The wearer of a prosthetic arm sets a lifting spring by thumb. Your worm turns the spring's wheel and must hold it when the thumb lets go. Heights are from the wheel's axis, along the worm:

- Wheel: brass, 30 teeth, module 0.8, 4 mm wide, cut for a 4.8° right-hand lead; axes 16.8 mm apart. Its spring always pushes the worm upward, with up to 100 N.
- Upper bearing: plastic, 4.1 mm bore, from 8 to 12.5; 3 mm free above.
- Lower bearing: plastic, 11.7 mm bore, from −28 to −20.5. The worm goes in through it, from below.
- Thumbwheel: a 6.08 mm socket with a flat 2.44 mm from the axis, from −35 to −29.3. An M3 screw enters 4 mm from below.

Greased; 1,500 a year.

With a 24 mm wheel and 16.8 mm between axes, the worm's pitch diameter is 9.6 mm. One start of module 0.8 gives the 4.8° lead, which holds itself while friction stays above about 0.08; with grease, that is to be tested.

I turn it in one piece from 303 stainless. The thread is 11.2 mm outside, and the lower collar 11.5 mm, so the thread passes the lower bearing. Both ends of the thread are chamfered, so it runs out blunt; 7.8 mm of full thread remain, centred on the wheel, where the teeth touch over about 4 mm.

Above, the 7 mm neck steps down to a 3.96 mm journal. That shoulder takes the thrust: 100 N on about 25 mm² is 4 MPa, gentle on plastic. A groove over the bearing takes a clip. The 6 mm stub below has a flat for the thumbwheel and an M3 thread.

The part in build123d (millimetres):

```python
"""Worm. Z runs up its axis, and z = 0 lies 7 mm above the wheel's axis."""

import math
from build123d import *

BARREL = (-130, -7)
BARREL_SLOT = 114
SPIRAL_HOOK_R = 3.2
SPIRAL_HALF_TURNS = 15
SPIRAL_STEP = 0.52
SPIRAL_BACK, SPIRAL_KNEE, SPIRAL_LEG = 2, 48, 6  # the straight after the fold, the knee's angle, and the leg
ARBOR_D = 8
MODULE = 0.8
WORM_WHEEL_TEETH = 30
WORM_D = 9.6
WORM_THREAD, WORM_EAR, WORM_COLLAR, WORM_COLLAR_D, WORM_END, WORM_TAP = (-13, -1), (1, 5.5), (-34, -28), 11.5, -42, 6.5


def polar(r, angle, centre=(0, 0)):
    return (centre[0] + r * math.cos(math.radians(angle)), centre[1] + r * math.sin(math.radians(angle)))


def bearing(a, b):
    """The direction from a to b, in degrees."""
    return math.degrees(math.atan2(b[1] - a[1], b[0] - a[0]))


def half_section(points):
    """The closed outline (r, z) of a round piece, to revolve about Z."""
    with BuildSketch(Plane.XZ) as sketch:
        with BuildLine():
            Polyline(*points, close=True)
        make_face()
    return sketch.sketch


def slab(x, y, z):
    """A box between two values on each axis."""
    return Solid.make_box(abs(x[1] - x[0]), abs(y[1] - y[0]), abs(z[1] - z[0]), Plane((min(x), min(y), min(z))))


def groove(low, high, root_d, top_d):
    return [(top_d / 2, low), (root_d / 2, low), (root_d / 2, high), (top_d / 2, high)]


def spiral_way():
    """From the slit in the arbor, in half turns that grow, out through the drum's wall and back onto it; the slit lies along X."""
    out = ARBOR_D / 2 + 0.1
    first = math.hypot(out, SPIRAL_HOOK_R) + SPIRAL_HOOK_R
    coils = [(180, first + SPIRAL_STEP * (k + 0.5)) for k in range(SPIRAL_HALF_TURNS)]
    hook = [(-180, SPIRAL_HOOK_R), (SPIRAL_BACK, 0), (-SPIRAL_KNEE, SPIRAL_HOOK_R), (SPIRAL_LEG, 0)]
    return (0.3 - ARBOR_D / 2, 0), 0, [(ARBOR_D - 0.2, 0), (90 + bearing((0, 0), (out, SPIRAL_HOOK_R)), SPIRAL_HOOK_R), *coils, *hook]


def spiral_hook():
    """The centre of the fold in the spiral's outer hook: its distance from the arbor, and its angle."""
    at, heading, moves = spiral_way()
    for amount, r in moves[:-3]:
        centre = polar(math.copysign(r, amount), heading + 90, at)
        at, heading = (polar(math.copysign(r, amount), heading + amount - 90, centre), heading + amount) if r else (polar(amount, heading, at), heading)
    return math.hypot(*centre), bearing((0, 0), centre)


ARBOR_TURN = BARREL_SLOT - spiral_hook()[1]
LEAD = math.pi * MODULE
WHEEL_PITCH_R = MODULE * WORM_WHEEL_TEETH / 2
WORM_TIP_R, WORM_ROOT_R, WORM_NECK_R, WORM_STUB_R, WORM_FLAT = WORM_D / 2 + MODULE, WORM_D / 2 - 1.2 * MODULE, 3.5, 3, 2.4
WORM_GROOVE = (WORM_EAR[1] + 0.1, WORM_EAR[1] + 0.8, 3.2)
WORM_CHAMFER = WORM_TIP_R - WORM_NECK_R  # both ends of the thread, so that it runs out blunt
WORM_OUTSIDE = [(WORM_STUB_R - 0.4, WORM_END), (WORM_STUB_R, WORM_END + 0.4), (WORM_STUB_R, WORM_COLLAR[0]), (WORM_COLLAR_D / 2, WORM_COLLAR[0]), *groove(WORM_COLLAR[1], WORM_THREAD[0], 2 * WORM_NECK_R, WORM_COLLAR_D)[:3],
                (WORM_TIP_R, WORM_THREAD[0] + WORM_CHAMFER), (WORM_TIP_R, WORM_THREAD[1] - WORM_CHAMFER), (WORM_NECK_R, WORM_THREAD[1]), (WORM_NECK_R, WORM_EAR[0] - 0.05), (1.98, WORM_EAR[0] - 0.05),
                *groove(*WORM_GROOVE, 3.96), (1.98, WORM_EAR[1] + 1.7), (1.6, WORM_EAR[1] + 2)]
WORM_GAP_TIP = LEAD / 2 - 2 * 1.2 * MODULE * math.tan(math.radians(20))  # the groove's width at its root
WORM_GAP_Z = BARREL[1] + WHEEL_PITCH_R * math.radians((ARBOR_TURN + 180 / WORM_WHEEL_TEETH) % (360 / WORM_WHEEL_TEETH) - 180 / WORM_WHEEL_TEETH) - LEAD / 2

out = WORM_TIP_R + 0.3
wide = WORM_GAP_TIP / 2 + (out - WORM_ROOT_R) * math.tan(math.radians(20))
gap = half_section([(WORM_ROOT_R, -WORM_GAP_TIP / 2), (out, -wide), (out, wide), (WORM_ROOT_R, WORM_GAP_TIP / 2)])
turn = Solid.sweep(gap.face(), Edge.make_helix(LEAD, LEAD, WORM_D / 2), is_frenet=True)
with BuildPart() as part:
    revolve(half_section([(0, WORM_END + WORM_TAP), (1.5, WORM_END + WORM_TAP), (1.5, WORM_END), *WORM_OUTSIDE, (0, WORM_OUTSIDE[-1][1])]), Axis.Z)
    for k in range(-3, 4):
        add(Pos(0, 0, WORM_GAP_Z + k * LEAD) * turn, mode=Mode.SUBTRACT, clean=False)
    add(slab((WORM_FLAT, 5), (-5, 5), (WORM_END, WORM_COLLAR[0] - 2)), mode=Mode.SUBTRACT, clean=False)

result = part.part
```
